A robot's carriage climbs a column between two folding bellows that keep dust off the rails. One of these pieces ties each bellows to the carriage.

The datum is the middle of the carriage plate's end face, which is 340 mm wide and 25 mm thick:
- the face has two M6 threads, 120 mm apart;
- the bellows' U-shaped end frame is 340 mm wide, runs from 40.5 mm in front of the datum to 96.5 mm behind it, and has legs 24 mm wide;
- the frame has two M4 threads, 300 mm apart, 31.5 mm in front;
- rails and their bars pass through, out to 138 mm on each side and no nearer than 37 mm behind;
- a Ø63 rubber buffer passes through too. Its front is 28 mm behind the datum, and it bulges when squeezed.

The load is the bellows' own pull, a few kilograms. People handle the outer edge. Yearly need: 120.

The piece is a flat U with the bellows' own outline, 340 × 137 mm, so the cloth's frame is backed all round and nothing stands out. I cut it by laser from 4 mm S235 and powder coat it; the load asks for no more.

The opening is 292 mm wide, which leaves 24 mm legs like the frame's and 8 mm beside the rail bars. It begins 20.5 mm behind the datum. That is 7.5 mm in front of the buffer, some room for its bulge, and still 8 mm behind the carriage plate's back face, so the whole end face is covered.

Two 6.6 mm holes take the screws into the carriage, and two 4.5 mm holes those into the frame.

At this length I break the outer edges with a 0.3 mm chamfer on both faces, and round the front corners to 3 mm.

CAD program (FreeCAD, mm):

```python
"""Bellows plate. The origin is the middle of the U's open side, 96.5 mm behind the datum; +Y points to the column."""

import FreeCAD as App
import Part
from FreeCAD import Vector

THIN_EDGE_BREAK = 0.3
CLEAR = {3: 3.2, 4: 4.5, 5: 5.5, 6: 6.6, 8: 9, 10: 11, 12: 13.5, 16: 17.5, 20: 22}
COLUMN_W = 300
COLUMN_Y = 30
COLUMN_FRONT = COLUMN_Y - COLUMN_W / 2
BLOCK_TOP = 55
PAD_H = 35
RAIL_Y = COLUMN_FRONT - PAD_H
CARRIAGE_T = 25
BLOCK_SEAT = 1
CARRIAGE_BACK = RAIL_Y - BLOCK_TOP + BLOCK_SEAT
BELLOWS_W = 340
BELLOWS_DEPTH = 137
BELLOWS_Y = -125
BELLOWS_FRAME_W = 24
BELLOWS_SCREWS = 300
BELLOWS_PLATE_T, BELLOWS_PLATE_WAY, BELLOWS_PLATE_SCREWS = 4, 76, 120


def grid(dx, dy, nx=2, ny=2, at=(0, 0)):
    return [(at[0] + dx * (i - (nx - 1) / 2), at[1] + dy * (j - (ny - 1) / 2)) for i in range(nx) for j in range(ny)]


UP = Vector(0, 0, 1)
DOWN = Vector(0, 0, -1)
BELLOWS_POINTS = grid(BELLOWS_SCREWS, 0, 2, 1, (0, BELLOWS_FRAME_W / 2 - BELLOWS_DEPTH - 3))
BELLOWS_PLATE_POINTS = grid(BELLOWS_PLATE_SCREWS, 0, 2, 1, (0, CARRIAGE_BACK - CARRIAGE_T / 2 - BELLOWS_Y))


def pierce(plate, d, points=((0, 0),)):
    return plate.cut([Part.makeCylinder(d / 2, BELLOWS_PLATE_T + 2, Vector(x, y, -1)) for x, y in points])


def rim_edges(plate, *ways):
    """The outer edges of a plate's faces that look those ways."""
    return [
        edge
        for way in ways
        for face in plate.Faces
        if face.normalAt(0, 0).dot(way) > 0.999
        for edge in face.OuterWire.Edges
    ]


def bellows_outline(way):
    """The U that the bellows cover, open toward the column by way."""
    x = BELLOWS_W / 2
    inner = x - BELLOWS_FRAME_W
    points = [
        Vector(-x, -BELLOWS_DEPTH, 0),
        Vector(x, -BELLOWS_DEPTH, 0),
        Vector(x, 0, 0),
        Vector(inner, 0, 0),
        Vector(inner, -way, 0),
        Vector(-inner, -way, 0),
        Vector(-inner, 0, 0),
        Vector(-x, 0, 0),
    ]
    return Part.Face(Part.makePolygon(points + points[:1]))


plate = bellows_outline(BELLOWS_PLATE_WAY).extrude(Vector(0, 0, BELLOWS_PLATE_T))

# The upright edges at the U's closed end, outside and inside
corners = [
    e
    for e in plate.Edges
    if abs(e.CenterOfMass.z - BELLOWS_PLATE_T / 2) < 0.01 and e.CenterOfMass.y < -BELLOWS_PLATE_WAY + 0.01
]
plate = plate.makeFillet(3, corners)

plate = pierce(plate, CLEAR[4], BELLOWS_POINTS)
plate = pierce(plate, CLEAR[6], BELLOWS_PLATE_POINTS)
plate = plate.makeChamfer(THIN_EDGE_BREAK, rim_edges(plate, UP, DOWN))

result = plate
Part.show(result)
```
